The operator's cover of our circuit breaker is a sheet of 1.2 mm steel, 602 mm wide and 654 mm high, held by screws along its edges only. The middle drums whenever the breaker operates. Edges of the mechanism's plates stand 7 mm behind it, and a hand leaning on the cover with 100 N should not push it onto them.

Two identical parts on the inner face should stiffen it. Measured from the cover's vertical centreline and from the floor, these strips are free:

- x = -140 to -110
- x = 178 to 210
- in both, z = 60 to 660 and 20 mm of depth behind the sheet

Between the strips lie windows, buttons and the slot of a hand lever. The outside of the cover should stay smooth, without screw heads. Indoor use, 10,000 operations. We build 500 breakers a year, so 1,000 pieces.

A thin sheet needs depth, not weight, so I add an upright rib in each free strip. The part is an angle folded from 1.2 mm DC01, laser-cut, 520 mm long, from z = 80 to 600.

The 20 mm flange lies on the cover and is spot-welded to it, which leaves no screw heads outside. Flange and cover are equally thick, so the weld heats both alike. After the bend 17.6 mm of the flange is flat, enough for an electrode beside the rib.

The rib stands 12 mm deep, inside the 20 mm that are free. It does nearly all the work: a flat strip of 20 x 1.2 mm has 20 x 1.2³ / 12 = 2.9 mm⁴, the folded angle about 430.

One shape serves both places, as the second piece is simply turned end for end. Both are powder-coated with the cover. Whether the 7 mm gap survives a 100 N push is to be tested on the first cover.

The model, in CadQuery:

```python
"""Cover stiffener. Its flange lies on z = 0 and is spot-welded to the cover.

Here z is the depth behind the sheet, and y runs along the part from its middle. STIFFENER_Z holds heights above the floor.
"""

import cadquery as cq

COVER_T = 1.2
STIFFENER = (20, 12)
STIFFENER_Z = (80, 600)

(flange, rib), t = STIFFENER, COVER_T
stiffener = (
    cq.Workplane("XZ")
    .moveTo(0, rib)
    .lineTo(0, 2 * t)
    .tangentArcPoint((2 * t, 0), relative=False)
    .lineTo(flange, 0)
    .lineTo(flange, t)
    .lineTo(2 * t, t)
    .tangentArcPoint((t, 2 * t), relative=False)
    .lineTo(t, rib)
    .close()
    .extrude((STIFFENER_Z[1] - STIFFENER_Z[0]) / 2, both=True)
)

result = stiffener
```
